Needed: 12,000 spacers a year, to hold the upper deck of a small quadcopter above its centre plate.

- Distance between the two plates, face to face: 20 mm.
- An M3 screw enters from each end, reaching 6 mm in, tightened to 0.6 N m. The lower one is driven from below while fingers hold the spacer.
- From the spacer's axis, the edge of a circuit board passes at 3 mm, and a round boss 6.2 mm across stands with its axis at 5.9 mm.
- The spacer is in plain view, gets wet, and takes knocks from the deck in crashes.

The boss leaves 5.9 - 3.1 = 2.8 mm of radius and the board edge 3 mm. A 5 mm round post fits with 0.3 and 0.5 mm to spare.

A bar lathe makes it in 6061-T6 aluminium, which is light and takes anodising against the wet. The skin is knurled in diamonds 0.1 mm deep, so that fingers can hold it against the screw.

Tightening to 0.6 N m pulls about 0.6 / (0.2 x 0.003) = 1,000 N. The smallest section is the end face, between the 3.2 mm mouth and the chamfer at 4.6 mm: 8.6 mm², so 117 MPa, under half the alloy's yield.

Each end is tapped 7.5 mm deep, 1.5 mm more than the screw uses, and drilled 9 mm. The two drill points stop 0.5 mm apart.

The part in build123d (millimetres):

```python
"""Deck post."""

from math import pi, radians, tan
from build123d import *

THREAD, PITCH = 3, 0.5
POST_D, POST_CHAMFER = 5, 0.2
DECK_POST_L = 20
KNURL_TEETH, KNURL_PITCH = 14, 2.5  # diamonds round a post, and their spacing along it
KNURL_DEPTH, KNURL_RISE, KNURL_FILL = 0.1, 0.02, 0.95  # a tooth's tip and base from the skin, its length over the spacing
POST_THREAD_L, POST_DRILL_L, POST_MOUTH_D, DRILL_POINT = 7.5, 9, 3.2, 118
TAP_DRILL = THREAD - PITCH


def knurl_diamond():
    """What one tooth of the knurling wheel presses into a post."""
    half_w, half_l = KNURL_FILL * pi * POST_D / KNURL_TEETH / 2, KNURL_FILL * KNURL_PITCH / 2
    with BuildPart() as diamond:
        with BuildSketch(Plane.YZ.offset(POST_D / 2 + KNURL_RISE)) as base:
            Polygon((half_w, 0), (0, half_l), (-half_w, 0), (0, -half_l), align=None)
        loft([base.sketch.face(), Vertex(POST_D / 2 - KNURL_DEPTH, 0, 0)], ruled=True)
    return diamond.part


length = DECK_POST_L

diamond, rows = knurl_diamond(), int(2 * (length - 2 * POST_CHAMFER) / KNURL_PITCH) - 1
point = TAP_DRILL / 2 / tan(radians(DRILL_POINT / 2))
mouth = (POST_MOUTH_D - THREAD) / 2
with BuildPart() as post:
    Cylinder(POST_D / 2, length, align=(Align.CENTER, Align.CENTER, Align.MIN))
    chamfer(post.edges().filter_by(GeomType.CIRCLE), POST_CHAMFER)
    with BuildSketch(Plane.XZ):
        for end, way in ((0, 1), (length, -1)):
            bore = ((0, 0), (POST_MOUTH_D / 2, 0), (THREAD / 2, mouth), (THREAD / 2, POST_THREAD_L), (TAP_DRILL / 2, POST_THREAD_L), (TAP_DRILL / 2, POST_DRILL_L), (0, POST_DRILL_L + point))
            Polygon(*[(r, end + way * depth) for r, depth in bore][::way], align=None)
    revolve(axis=Axis.Z, mode=Mode.SUBTRACT)
    with Locations(*[Location((0, 0, length / 2 + (row - (rows - 1) / 2) * KNURL_PITCH / 2), (row + 0.5) * 180 / KNURL_TEETH) for row in range(rows)]):
        with PolarLocations(0, KNURL_TEETH):
            add(diamond, mode=Mode.SUBTRACT)

result = post.part
```
